- Carries one phase of a three-phase busbar, 25 A fed at one end, to five motor starters.
- Datum: x 0 at the middle pin, y 0 in the middle of its slot, z 0 at the housing's foot; mm, y rearward.
- Slot: 1.6 wide, floor at z 1.0. The barrier behind it rises to z 13. Housing roof: z 14.8.
- Five sleeves at 22.5 pitch hold the legs at y 4.4 and end at z 28.8.
- Starter clamps beyond take blades 2.6 × 1.2, middle at y 5.45, tips at z 38.5.
- Another phase crosses above the slot 13.2 past each of the first four pins: 4.8 wide, underside z 13.6. A 0.75 wall, hanging from the roof to z 10.8 and 17.5 past the same pins, parts it from the next leg. Keep 5.8 away in air and 7.3 along the barriers.
- Pulling the bar out can put 50 N on one pin left clamped; the housing's roof, which ends at y 2.53 before each sleeve's opening, takes the other end of that load.
- 30,000 a year.

The clamps fix the blade at 2.6 × 1.2, so the whole comb can be one stamping from 1.2 mm copper strip, with no joints to heat up. A progressive die suits 30,000 a year and four bends in each leg.

The spine stands on edge, 6 mm high: 7.2 mm² and 3.5 A/mm² at 25 A. Its foot is 0.2 above the floor. Under each crossing conductor it dips 1 mm, which lengthens the path up the barrier from 6.4 to 7.4 mm. The dips are 12.5 long, so the slanting path from their ends also exceeds 7.3. They run at 25 / 6 = 4.2 A/mm², over short lengths.

Each leg clears the barrier as a flat crank against the roof, with a 0.4 sideways step, then turns up. An S-bend at the sleeve's mouth moves the blade 1.05 rearward. Pulling one pin bends it with 50 × 2.92 / 0.624 = 234 MPa and stretches it with 50 / 3.12 = 16 MPa, together 250 MPa, right at the 250 yield: to be tested.

The model, in FreeCAD:

```python
"""Comb L1."""

from math import cos, radians, tan

import FreeCAD as App
import Part
from FreeCAD import Vector

STARTERS = 5
STARTER_PITCH = 22.5
PIN_PITCH = 7.15
PIN_W = 2.6
PIN_H = 9.7
STRIP = 1.2
DEPTH = 11.5
HEIGHT = 15.8
WALL = 1.0
SLEEVE_H = 13
FLOOR = 1.0
PLAY = 0.2  # beside and under the spine
BARRIER = 0.85  # at the root
SPINE_H = 6  # 7.2 mm2 for 25 A
RELIEF_L, RELIEF_H = 12.5, 1.0  # for creepage, L1's spine dips to 6 mm2 under each crank of L3
CORNER_R = 0.6
SLOT_Y = 3  # front and rear slot, from the middle of the body
LEG_Y = 3.85  # middle of the legs, behind the middle of the body
JOG = 1.05  # the S-bend's step to the rear
JOG_ANGLE = 45
JOG_SUNK = 0.2  # its lower knee lies inside the sleeve
BEND_R = 1.0  # the S-bend's creases take the strip's least radius
ROOF_Z = HEIGHT - WALL
SLEEVE_TOP = HEIGHT + SLEEVE_H
TIP_Z = SLEEVE_TOP + PIN_H
FOOT_Z = FLOOR + PLAY  # the spine stays free of the slot's floor, which so puts no force on the copper
SEAT_Z = FOOT_Z + SPINE_H  # top of the spine
SLOT_W = STRIP + 2 * PLAY
SLOT_PITCH = SLOT_W + BARRIER
MIDDLE_Y = SLOT_PITCH - SLOT_Y
SPINE_L = (STARTERS - 1) * STARTER_PITCH + PIN_W
GROUPS = [(k - (STARTERS - 1) / 2) * STARTER_PITCH for k in range(STARTERS)]
PHASES = {"L1": (-PIN_PITCH, MIDDLE_Y), "L2": (0, SLOT_Y), "L3": (PIN_PITCH, -SLOT_Y)}
CRANKS = {"L1": (90, ROOF_Z - STRIP / 2), "L2": (30, 9.8), "L3": (90, ROOF_Z - STRIP / 2)}
SKEWS = {"L1": (0.4, 25), "L2": (0, 0), "L3": (-2.2, 45)}
OVERHANGS = {"L1": 0, "L2": 2.2, "L3": 0}
ROOTS = {phase: x + SKEWS[phase][0] for phase, (x, _) in PHASES.items()}  # where the legs leave the spines
CROSSING_X = (PHASES["L3"][0] + ROOTS["L3"]) / 2  # middle of a crank of L3
RELIEF_X = CROSSING_X - PHASES["L1"][0]
RELIEFS = {"L1": [group + RELIEF_X for group in GROUPS[:-1]], "L2": [], "L3": []}


def lean(height, angle):
    return height * tan(radians(angle))


def knees(phase):
    """Corners (y, z) of a comb's middle line, from the foot of the spine to the tips."""
    angle, z = CRANKS[phase]
    reach = LEG_Y - PHASES[phase][1]
    jog_z = SLEEVE_TOP - JOG_SUNK
    return [(0, FOOT_Z), (0, z - lean(reach, 90 - angle)), (reach, z), (reach, jog_z),
            (reach + JOG, jog_z + lean(JOG, 90 - JOG_ANGLE)), (reach + JOG, TIP_Z)]


def band(points, normal, radius, width):
    """Face of even width along a middle line whose corners are rounded."""
    edges, starts, ends = [], [], []
    for offset in (-width / 2, width / 2):
        start = points[0] + normal.cross(points[1] - points[0]).normalize() * offset
        starts.append(start)
        for before, corner, after in zip(points, points[1:], points[2:]):
            a = (corner - before).normalize()
            b = (after - corner).normalize()
            turn = a.getAngle(b)
            trim = radius * tan(turn / 2)
            outward = (a - b).normalize()
            centre = corner - outward * (radius / cos(turn / 2))
            p1 = corner - a * trim + normal.cross(a) * offset
            p2 = corner + b * trim + normal.cross(b) * offset
            middle = centre + outward * (p1 - centre).Length
            edges.append(Part.makeLine(start, p1))
            edges.append(Part.Arc(p1, middle, p2).toShape())
            start = p2
        end = points[-1] + normal.cross(points[-1] - points[-2]).normalize() * offset
        edges.append(Part.makeLine(start, end))
        ends.append(end)
    edges += [Part.makeLine(*starts), Part.makeLine(*ends)]
    return Part.Face(Part.Wire(Part.sortEdges(edges)[0]))


def leg(phase):
    """One leg with its pin."""
    step, angle = SKEWS[phase]
    # The bent strip, seen from the end
    side = PIN_PITCH if step else PIN_W / 2
    line = [Vector(-side, y, z) for y, z in knees(phase)]
    shape = band(line, Vector(1, 0, 0), BEND_R + STRIP / 2, STRIP).extrude(Vector(2 * side, 0, 0))
    if step:
        # Its step sideways, seen from above
        middle, half = (LEG_Y - PHASES[phase][1]) / 2, lean(abs(step), 90 - angle) / 2
        line = [Vector(step, -DEPTH, 0), Vector(step, middle - half, 0),
                Vector(0, middle + half, 0), Vector(0, DEPTH, 0)]
        plan = band(line, Vector(0, 0, 1), CORNER_R + PIN_W / 2, PIN_W)
        shape = shape.common(plan.extrude(Vector(0, 0, TIP_Z)))
    return shape


phase = "L1"

one_leg = leg(phase)
length = SPINE_L + 2 * OVERHANGS[phase]
part = Part.makeBox(length, STRIP, SPINE_H, Vector(SKEWS[phase][0] - length / 2, -STRIP / 2, FOOT_Z))
for x in RELIEFS[phase]:
    top, bottom = RELIEF_L / 2, RELIEF_L / 2 - RELIEF_H
    outline = Part.makePolygon([
        Vector(x - top, -STRIP / 2, SEAT_Z),
        Vector(x - bottom, -STRIP / 2, SEAT_Z - RELIEF_H),
        Vector(x + bottom, -STRIP / 2, SEAT_Z - RELIEF_H),
        Vector(x + top, -STRIP / 2, SEAT_Z),
        Vector(x - top, -STRIP / 2, SEAT_Z),
    ])
    part = part.cut(Part.Face(outline).extrude(Vector(0, STRIP, 0)))
part = part.multiFuse([one_leg.translated(Vector(x, 0, 0)) for x in GROUPS]).removeSplitter()
corners = [e for e in part.Edges
           if isinstance(e.Curve, Part.Line) and abs(e.Curve.Direction.y) > 0.9999
           and FOOT_Z + PLAY <= e.CenterOfMass.z <= SEAT_Z + PLAY]
part = part.makeFillet(CORNER_R, corners)

result = part
Part.show(result)
```
